Between the two planetary stages of a door drive's gearhead, one part carries the first stage's three planets and drives the second stage's sun.

Zero is the face toward the first planets. These run on 5 mm pins, equally spaced at 12.6 mm radius. The second planets' faces are 5.25 mm behind zero. The ring gear's teeth leave 40.7 mm of diameter.

The second sun has 12 teeth, module 0.7, shift +0.3, topped to 9.22 mm over the last 5 mm, where it enters from behind. It must stay fixed without a screw and run true to the planets. Peak torque is 3.8 N m, reversing, in grease. One per drive, 3,000 a year.

Only 5.25 mm lies between zero and the second planets, so the carrier is a plain disc 5 mm thick, which leaves 0.25 mm of running play. At 37 mm across it clears the ring's teeth by 1.85 mm a side and keeps 3.4 mm of metal outside the pins.

The sun's own teeth serve as a spline. The bore is broached to match them, with its large diameter at 9.2 mm against the sun's 9.22, so the tooth tips press and centre while the flanks drive. At 3.8 N m the flanks carry about 15 N per mm of tooth. A 9.5 mm countersink at the back leads the sun in.

Each pin takes 3.8 / 3 / 0.0126 = 100 N, so C45 needs no hardening. The pin holes are reamed through at 4.98 mm for a press fit. The disc is turned, then reamed and broached.

CAD program (build123d, mm):

```python
"""Input carrier."""

import math
from build123d import *

UNDER = 0.02
PRESSURE = 20
SMALL_MODULE = 0.7
SUN_TEETH = 12
PLANET_TEETH = 24
SUN_SHIFT = 0.3
SMALL_BACKLASH = 0.05
PLANETS = 3
PLANET_PIN = 5
SUN_SPIGOT, SPLINE_BORE, SPLINE_MOUTH = 9.2, 7.5, 9.5  # the sun's teeth run on, topped, as a spline in the input carrier
ORBIT = SMALL_MODULE * (SUN_TEETH + PLANET_TEETH) / 2
CARRIER_D = 37
CARRIER_T = (7.7, 5)


def tan(degrees):
    return math.tan(math.radians(degrees))


def polar(r, degrees, about=(0, 0)):
    return about[0] + r * math.cos(math.radians(degrees)), about[1] + r * math.sin(math.radians(degrees))


def corners(points):
    """A closed outline through (x, y) or (x, y, radius), as lines (a, b) and arcs (a, middle, b)."""
    turns = []
    for before, here, after in zip(points[-1:] + points[:-1], points, points[1:] + points[:1]):
        p = Vector(*here[:2])
        if len(here) == 2 or not here[2]:
            turns.append([p])
            continue
        u, v = (Vector(*before[:2]) - p).normalized(), (Vector(*after[:2]) - p).normalized()
        half = math.radians(u.get_angle(v)) / 2
        turns.append([p + u * (here[2] / math.tan(half)), p + (u + v).normalized() * (here[2] / math.sin(half) - here[2]), p + v * (here[2] / math.tan(half))])
    runs = [run for this, following in zip(turns, turns[1:] + turns[:1]) for run in (this, [this[-1], following[0]]) if (run[0] - run[-1]).length > 1e-6]
    return [tuple((p.X, p.Y) for p in run) for run in runs]


def drawn(runs, plane=Plane.XY):
    """The face inside a closed chain of lines and arcs."""
    edges = [Edge.make_line(*run) if len(run) == 2 else Edge.make_three_point_arc(*run) for run in runs]
    face = Face(Wire(edges))
    return plane * (face if face.normal_at().Z > 0 else -face)


def outline(points, plane=Plane.XY):
    return drawn(corners(points), plane)


def stepped(*steps):
    """The contour (radius, z) of a turned piece from its corners (diameter, z) or (diameter, z, chamfer)."""
    points = []
    for before, here, after in zip(steps[-1:] + steps[:-1], steps, steps[1:] + steps[:1]):
        p = Vector(here[0] / 2, here[1])
        points += [p + (Vector(q[0] / 2, q[1]) - p).normalized() * here[2] for q in (before, after)] if len(here) == 3 else [p]
    return [(p.X, p.Y) for p in points]


def section(contour):
    return outline(contour, Plane.XZ)


def involute(module, teeth, shift=0, backlash=0, helix=0, pressure=PRESSURE, tip=None, root=None):
    """The lines and arcs round an involute gear that has a tooth on +x."""
    pitch = module * teeth / 2 / math.cos(math.radians(helix))
    angle = math.atan(tan(pressure) / math.cos(math.radians(helix)))
    base = pitch * math.cos(angle)
    tip, root = tip or pitch + module * (1 + shift), root or pitch - module * (1.25 - shift)
    half = (math.pi / 2 + 2 * shift * tan(pressure)) / teeth - backlash / 2 / pitch + math.tan(angle) - angle
    flank = lambda r: math.degrees(half - math.tan(roll := math.acos(min(base / r, 1))) + roll)
    foot = max(root, base)
    knee = foot + 0.4 * (tip - foot)
    runs = []
    for k in range(teeth):
        at = lambda r, side: polar(r, 360 * k / teeth + side * flank(r))
        rise, fall = [[(at(root, s), at(foot, s))] * (foot > root) + [(at(foot, s), at(knee, s), at(tip, s))] for s in (-1, 1)]
        runs += [*rise, (at(tip, -1), at(tip, 0), at(tip, 1)), *(run[::-1] for run in fall[::-1])]
        runs.append((at(root, 1), polar(root, 360 * (k + 0.5) / teeth), polar(root, 360 * (k + 1) / teeth - flank(root))))
    return runs


INPUT_CONTOUR = stepped((0, -CARRIER_T[1]), (CARRIER_D, -CARRIER_T[1], 0.3), (CARRIER_D, 0, 0.3), (0, 0))
PIN_PLACES = [polar(ORBIT, 360 * (k + 0.5) / PLANETS) for k in range(PLANETS)]


def spline_teeth():
    return involute(SMALL_MODULE, SUN_TEETH, SUN_SHIFT, SMALL_BACKLASH, root=SPLINE_BORE / 2 - 0.02, tip=SUN_SPIGOT / 2)


with BuildPart() as carrier:
    revolve(section(INPUT_CONTOUR))
    with Locations(-Plane.XY.offset(-CARRIER_T[1])):
        CounterSinkHole(SPLINE_BORE / 2, SPLINE_MOUTH / 2, counter_sink_angle=90)
    extrude(drawn(spline_teeth()), -CARRIER_T[1], mode=Mode.SUBTRACT)
    with Locations(*PIN_PLACES):
        Hole((PLANET_PIN - UNDER) / 2)

result = carrier.part
```
